An emergency stop and five other switches sit in a shallow box on a steel desk, and this base holds the box's lid. The lid is a tray 250 x 130 mm, of 1.5 mm sheet, and its top stands 20 mm above the desk. It has two screw holes for M4 in each long side, 140 mm apart and 9.5 mm above the desk. The desk's top is 2 mm steel, painted after welding, with an opening of 170 x 92 mm under the middle of the box. The switches pass through it within a field of 151 x 75 mm. The stop button sits off the box's middle, by 36 mm along the box and 28 mm across it. A hard slap on the stop button, say 250 N, mustn't shift the lid. 150 a year, to be used indoors.

The lid is screwed from its long sides, so the base needs only two upright flanges. It is a shallow channel of 1.5 mm DC01, laser-cut and bent, 230 mm long and 125 mm wide, and welded to the desk before painting. The lid's inside is 127 mm wide. That leaves 1 mm on each side for paint and bending, filled by a shim at each screw.

The flanges are 15 mm high and end below the lid's top. Sheet this thin holds no useful M4 thread, so each flange has two 6 mm holes for rivet nuts, set after painting. A slap of 250 N would put about 63 N on each of the four screws if it came in the middle. The stop button sits toward one corner, so the nearest screw takes 63 x (1 + 36/70 + 28/63), about 122 N. Tightened to 1.5 N m, an M4 screw clamps with about 1.9 kN, which at a friction of 0.15 holds 280 N, so the lid stays put.

An opening of 166 x 88 mm lets the switches through. It is 2 mm smaller all round than the desk's, so the base covers that edge.

CAD program (CadQuery, mm):

```python
"""Box base."""

import cadquery as cq

RIVET_NUT_D = 6
SHEET_T = 1.5
COVER_GAP = 1
BOX_D = 130
BOX_H = 20
BOX_BASE_Y = BOX_D / 2 - SHEET_T - COVER_GAP


def make_box_base():
    y = BOX_BASE_Y
    height = BOX_H - 5
    inside = (
        cq.Workplane("XY", origin=(0, 0, SHEET_T))
        .box(230, 2 * (y - SHEET_T), height, centered=(True, True, False))
        .edges("|X and <Z")
        .fillet(SHEET_T)
    )
    window = (
        cq.Workplane("XY")
        .box(166, 88, SHEET_T, centered=(True, True, False))
        .edges("|Z")
        .fillet(5)
    )
    screw_holes = (
        cq.Workplane("XZ")
        .pushPoints([(x, 9.5) for x in (-70, 70)])
        .circle(RIVET_NUT_D / 2)
        .extrude(y, both=True)
    )
    return (
        cq.Workplane("XY")
        .box(230, 2 * y, height, centered=(True, True, False))
        .edges("|X and <Z")
        .fillet(2 * SHEET_T)
        .cut(inside)
        .cut(window)
        .cut(screw_holes)
    )


result = make_box_base()
```
